- Grease-filled case of a valve's hand drive. Datum: stem axis on the valve's top face; x towards the handwheel, z up.
- **Valve:** 55 mm recess, 3 mm deep; four M8 from below on 70 mm.
- **Segment gear:** 30 mm journal, z 0 to 15; sector of 31 mm radius. Two M8 stop screws reach it from the front at x ±21, z 34.5.
- **Worm:** 26.4 mm thick, 32 mm long with washers, along x at y 39.2, z 34.5. Swings out to y 44.8.
- **Its eccentrics:** 28 mm, at y 41.5, z 32.2, shoulders at x ±36. Keys 8 × 25 mm cross them at x ±24.5, undersides at z 43.5.
- **Lock pin:** 5 mm nose, 3.5 mm deep in the left side, 19.1 mm from the eccentrics' axis, two places 135° apart.
- **Cover:** at z 51; four M6, two 5 mm dowels at x ±43.
- **Loads:** 127 Nm from cover to valve; worm thrust 2.1 kN.
- Hosed down. 3,000 a year.

This case must hold two crossed shafts in line, keep grease in and pass the air drive's torque down to the valve. Cast iron poured in sand gives thick and thin walls in one piece. A core forms the room, and the fits are machined afterwards.

- **Side walls:** about 18 mm thick beside the worm, because the eccentrics turn in them. The back wall carries no shaft and is about 4.5 mm.
- **Cross bore:** one 28 mm bore runs through both sides, so the eccentrics line up. The 26.4 mm worm also goes in through it.
- **Keyways:** open at the top. The keys drop in, dip 2.7 mm into the bore and are shut in by the cover.
- **Floor:** 15 mm at the bore, the length of the segment's journal. The M8 holes in the foot are blind, so no grease leaks past the screws.
- **Dowels:** 86 mm apart, so 127 Nm puts 1.5 kN on each. The case is widest there.

A 54.85 mm spigot centres the case on the valve.

The model, in CadQuery:

```python
"""Gear housing."""

from math import cos, pi, radians, sin, tan
import cadquery as cq

UP = (0, 0, 1)
DOWN = (0, 0, -1)
RIGHT = (1, 0, 0)
BACK = (0, 1, 0)
SIDES = (-1, 1)
CORNERS = [(a, b) for a in SIDES for b in SIDES]
FOOT = (True, True, False)
PITCH = {6: 1, 8: 1.25}
PLAY = 0.05
DRAFT = 1.5
LEAD_IN, LEAD_SLOPE = 0.9, tan(radians(30))
F07 = [(35 * a * cos(pi / 4), 35 * b * cos(pi / 4)) for a, b in CORNERS]  # ISO 5211 F07: four M8 on 70
SPIGOT_D = 55
SPIGOT_H = 2.5
SPIGOT_PLAY = 0.15
CASE_PLAN = [(39, -42), (49, 6), (36, 16), (36, 65)]  # right half
CASE_SIDE, CASE_FRONT, CASE_BACK = CASE_PLAN[3][0], CASE_PLAN[0][1], CASE_PLAN[3][1]
CASE_ROOM = [(22, -28), (37, -16), (38, 5), (18, 32), (18, 60.5)]
CASE_BOTTOM = 4
CASE_FLOOR = 15
CASE_TOP = 51
PEDESTAL_W = 66
WORM_MODULE = 2
SEGMENT_TEETH = 28
WORM_PITCH_D = 22.4
WORM_Y, WORM_Z, THROW = (WORM_MODULE * SEGMENT_TEETH + WORM_PITCH_D) / 2, 34.5, 2.3
CLUTCH_Y, CLUTCH_Z = WORM_Y + THROW, WORM_Z - THROW  # off dead centre, so that the worm leaves the teeth as soon as the lever moves
SEGMENT_HUB_D = 35
LOW_JOURNAL = 30
ECCENTRIC_D = 28
KEY_W, KEY_H, KEY_L, KEY_X, KEY_PLAY, SWING = 8, 7, 25, 24.5, 0.25, 135  # keys under the cover take the worm's thrust and end the eccentrics' swing
KEY_Z = CASE_TOP - KEY_H - 0.5
DOWEL_D = 5
DOWEL_IN = 7
DOWELS = [(43 * s, 4) for s in SIDES]
LOCK = (19, 2)
LOCK_NOSE = 5
LOCK_IN = 3.5
LOCK_HOLES = [
    (-CASE_SIDE, CLUTCH_Y - LOCK[0] * cos(a) + LOCK[1] * sin(a), CLUTCH_Z + LOCK[0] * sin(a) + LOCK[1] * cos(a))
    for a in (0, radians(SWING))
]
CASE_STOP_X, CASE_STOP_Y, CASE_SCREWS = 21, CASE_FRONT + 2, [(s * x, y) for s in SIDES for x, y in ((33.5, -35.5), (27.5, 59))]
# kind, diameter, depth, way, places
# kind: flat, ream, bore, tap, port (tapped, with a flat floor), or lead (the cone that leads a seal into a bore)
CASE_HOLES = [
    ("flat", SEGMENT_HUB_D + 2, 3, DOWN, [(0, 0, CASE_FLOOR + 3)]),
    ("bore", LOW_JOURNAL, CASE_FLOOR + 4, DOWN, [(0, 0, CASE_FLOOR)]),
    ("tap", 6, 13, DOWN, [(x, y, CASE_TOP) for x, y in CASE_SCREWS]),
    ("port", 8, 12.5, UP, [(x, y, 0) for x, y in F07]),
    ("ream", DOWEL_D, DOWEL_IN, DOWN, [(x, y, CASE_TOP) for x, y in DOWELS]),
    ("lead", LOW_JOURNAL, LEAD_IN, DOWN, [(0, 0, CASE_FLOOR)]),
    ("bore", ECCENTRIC_D, 2 * CASE_SIDE + 2, RIGHT, [(-CASE_SIDE, CLUTCH_Y, CLUTCH_Z)]),
    *[("lead", ECCENTRIC_D, LEAD_IN, (-s, 0, 0), [(s * CASE_SIDE, CLUTCH_Y, CLUTCH_Z)]) for s in SIDES],
    ("flat", LOCK_NOSE + 0.3, LOCK_IN + 0.7, RIGHT, LOCK_HOLES),
    ("flat", 19, CASE_STOP_Y - CASE_FRONT, BACK, [(s * CASE_STOP_X, CASE_FRONT, WORM_Z) for s in SIDES]),
    ("tap", 8, 20, BACK, [(s * CASE_STOP_X, CASE_STOP_Y, WORM_Z) for s in SIDES]),
]


def pilot(kind, d, depth):
    """Diameter and depth of the drill that makes or prepares a hole."""
    if kind in ("tap", "port"):
        return round(d - PITCH[d] + 0.01, 1), depth + 1.6 * PITCH[d]
    if kind == "ream":
        return round(d - 0.2, 1), depth + 0.6
    return d, depth


def drill(body, table):
    for kind, hole_d, hole_depth, way, places in table:
        d, depth = pilot(kind, hole_d, hole_depth)
        point = d / 2 / tan(radians(59)) if kind in ("ream", "tap") else 0
        if kind == "lead":
            side = [(d / 2 + depth * LEAD_SLOPE, 0)]
        else:
            side = [(hole_d / 2, 0), (hole_d / 2, hole_depth), (d / 2, hole_depth)]
        profile = list(dict.fromkeys([(0, 0), *side, (d / 2, depth), (0, depth + point)]))
        tool = cq.Workplane("XZ").polyline(profile).close().revolve(360, (0, 0), (0, 1)).val()
        for p in places:
            body = body.cut(cq.Workplane(obj=tool.moved(cq.Location(cq.Plane(origin=p, normal=way)))))
    return body


def both_sides(half, radius):
    points = half + [(-x, y) for x, y in half[::-1]]
    return cq.Sketch().polygon(points + points[:1]).vertices().fillet(radius)


def case_core(stock=2):
    return (
        cq.Workplane("XY", origin=(0, 0, CASE_TOP + stock))
        .placeSketch(both_sides(CASE_ROOM, 5))
        .extrude(CASE_FLOOR - CASE_TOP, taper=2)
        .faces("<Z")
        .edges()
        .fillet(3)
    )


def case_casting(stock=2):
    plan = both_sides([(x + stock * (x == CASE_SIDE), y) for x, y in CASE_PLAN], 3)
    body = (
        cq.Workplane("XY", origin=(0, 0, CASE_TOP + stock))
        .placeSketch(plan)
        .extrude(CASE_BOTTOM - CASE_TOP - stock, taper=1.1)
    )
    outline = (
        cq.Workplane("YZ")
        .polyline([(-60, 0), (0, 0), (CASE_BACK - 1, 10), (CASE_BACK + 2, 60), (-60, 60)])
        .close()
        .extrude(60, both=True)
        .edges(cq.selectors.NearestToPointSelector((0, CASE_BACK - 1, 10)))
        .fillet(19)
    )
    pedestal = (
        cq.Workplane("XY", origin=(0, 0, 14))
        .placeSketch(cq.Sketch().rect(PEDESTAL_W + 2, PEDESTAL_W + 2).vertices().fillet(9))
        .extrude(-14 - SPIGOT_H - stock, taper=DRAFT)
    )
    return body.intersect(outline).union(pedestal).cut(case_core(stock))


machined = cq.Workplane("XY", origin=(0, 0, -SPIGOT_H)).box(200, 200, CASE_TOP + SPIGOT_H, centered=FOOT)
spigot_ring = cq.Workplane("XY").circle(60).circle((SPIGOT_D - SPIGOT_PLAY) / 2).extrude(-5)
side_faces = (
    cq.Workplane("XY")
    .pushPoints([(s * (CASE_SIDE + 5), CASE_PLAN[2][1] + 29) for s in SIDES])
    .box(10, 60, 60, centered=FOOT)
)
keyways = (
    cq.Workplane("XY", origin=(0, 0, KEY_Z))
    .pushPoints([(s * KEY_X, CLUTCH_Y) for s in SIDES])
    .slot2D(KEY_L + KEY_PLAY, KEY_W + 2 * PLAY, 90)
    .extrude(CASE_TOP - KEY_Z)
)

part = case_casting().intersect(machined).cut(spigot_ring).cut(side_faces).cut(keyways)

result = drill(part, CASE_HOLES)
```
